Five shafts in the head of a band sealing machine for food bags each run in two 6201 bearings (12 x 32 x 10 mm). One seat must hold both bearings of a shaft behind a steel plate.

Measure from the plate's rear face. Four seats go on a 6 mm plate and one on a 5 mm plate. Both plates have a 36 mm bored hole on the shaft's axis, and M5 threads 25 mm to either side. The bearing pair reaches from 4 mm ahead of the face to 40 mm behind it, with a 24 mm spacer between the inner rings. These are pressed on the shaft, and the seat is slid over the front bearing afterwards.

At worst, a wheel 39.5 mm ahead of the face loads the shaft with up to 60 N. A gear 49.5 mm behind it adds 3 N m / 25 mm = 120 N. The next seats' axes lie 64 mm away along the line of the screws and 50 mm across it. The head is closed, in a damp room. We need 4000 a year.

At 4000 a year a die pays, so the seat is die-cast in A380 and only the working faces are machined, with the 28 mm bore and the screw holes, which have no draft.

The bearings sit at the two ends, 34 mm apart between middles. The wheel's 60 N then puts 60 x 74.5 / 34 = 131 N on the front one. That bearing lies partly in the plate, which keeps the overhang short. When the gear's 120 N pulls the other way, it adds 120 x 14.5 / 34 = 51 N to the front bearing, and the rear one gets (60 x 40.5 + 120 x 48.5) / 34 = 243 N. A 6201 bears about 3 kN at rest, so both have ample reserve.

Each seat is 32 mm in diameter and 10 mm deep, to H7, so that the outer rings slide in. Between them a 28 mm bore, 24 mm long, leaves a shoulder for each ring. A 4 mm spigot, 35.96 mm in diameter, centres the casting and stays inside even the 5 mm plate. Spigot, flange face and first seat are turned together. The rear seat is then bored with the casting held by that spigot and face, concentric with the first to 0.03 mm, so the shaft stands square to the plate.

The flange is 6 mm thick and 62 x 43 mm, which leaves 2 and 7 mm to the next seats. The body tapers by 1° a side to leave the die, down to 39 mm, where 3.5 mm of wall surrounds the rear bearing.

The model, in CadQuery:

```python
"""Bearing seat."""

import math
import cadquery as cq

CLEAR = {3: 3.4, 4: 4.5, 5: 5.5, 6: 6.6, 8: 9, 10: 11, 12: 13}  # clearance holes
BEARINGS = {"6201": (12, 32, 10), "6001": (12, 28, 8), "6000": (10, 26, 8), "6900": (10, 22, 6), "626": (6, 19, 6)}
SEAT_L, SEAT_D, SEAT_BORE, SEAT_FLANGE, SEAT_SPIGOT, SEAT_PILOT, SEAT_SCREW_X = 40, 39, 28, 6, 4, 36, 25
DIE_DRAFT = 1
CAST_DRAFT = 2


def flange_outline(middle, ear):
    """The outline of a taut band round the middle and the two screw ears."""
    c = (middle - ear) / SEAT_SCREW_X
    s = math.sqrt(1 - c**2)
    x, y = middle * c, middle * s
    ear_x, ear_y = SEAT_SCREW_X + ear * c, ear * s
    return (
        cq.Workplane("XY")
        .moveTo(x, y)
        .threePointArc((0, middle), (-x, y))
        .lineTo(-ear_x, ear_y)
        .threePointArc((-SEAT_SCREW_X - ear, 0), (-ear_x, -ear_y))
        .lineTo(-x, -y)
        .threePointArc((0, -middle), (x, -y))
        .lineTo(ear_x, -ear_y)
        .threePointArc((SEAT_SCREW_X + ear, 0), (ear_x, ear_y))
        .close()
    )


def seat_casting():
    """The die-cast outside, from the flange's face on."""
    r, slope = SEAT_D / 2, math.tan(math.radians(DIE_DRAFT))
    flange = flange_outline(r + 2, 6).extrude(SEAT_FLANGE, taper=CAST_DRAFT)
    barrel = (
        cq.Workplane("XZ")
        .polyline([(0, 0), (r + SEAT_L * slope, 0), (r, SEAT_L), (0, SEAT_L)])
        .close()
        .revolve(360, (0, 0), (0, 1))
        .edges(">Z")
        .fillet(0.8)
    )
    return (
        flange.union(barrel)
        .edges()
        .filter(lambda e: e.IsClosed() and abs(e.Center().z - SEAT_FLANGE) < 0.1)
        .fillet(0.6)
    )


_, outside, w = BEARINGS["6201"]

spigot = (
    cq.Workplane("XY", origin=(0, 0, -SEAT_SPIGOT))
    .circle((SEAT_PILOT - 0.04) / 2)
    .extrude(SEAT_SPIGOT + 1)
    .faces("<Z")
    .edges()
    .chamfer(0.5)
)

bore = (
    cq.Workplane("XY", origin=(0, 0, -SEAT_SPIGOT))
    .circle(SEAT_BORE / 2)
    .extrude(SEAT_L + SEAT_SPIGOT)
)
bearings = [
    cq.Workplane("XY", origin=(0, 0, z)).circle(outside / 2).extrude(w)  # H7: only the turning inner rings are pressed
    for z in (-SEAT_SPIGOT, SEAT_L - w)
]

screws = (
    cq.Workplane("XY")
    .pushPoints([(-SEAT_SCREW_X, 0), (SEAT_SCREW_X, 0)])
    .circle(CLEAR[5] / 2)
    .extrude(SEAT_FLANGE)
)

result = (
    seat_casting()
    .union(spigot)
    .cut(bore)
    .cut(bearings[0])
    .cut(bearings[1])
    .cut(screws)
)
```
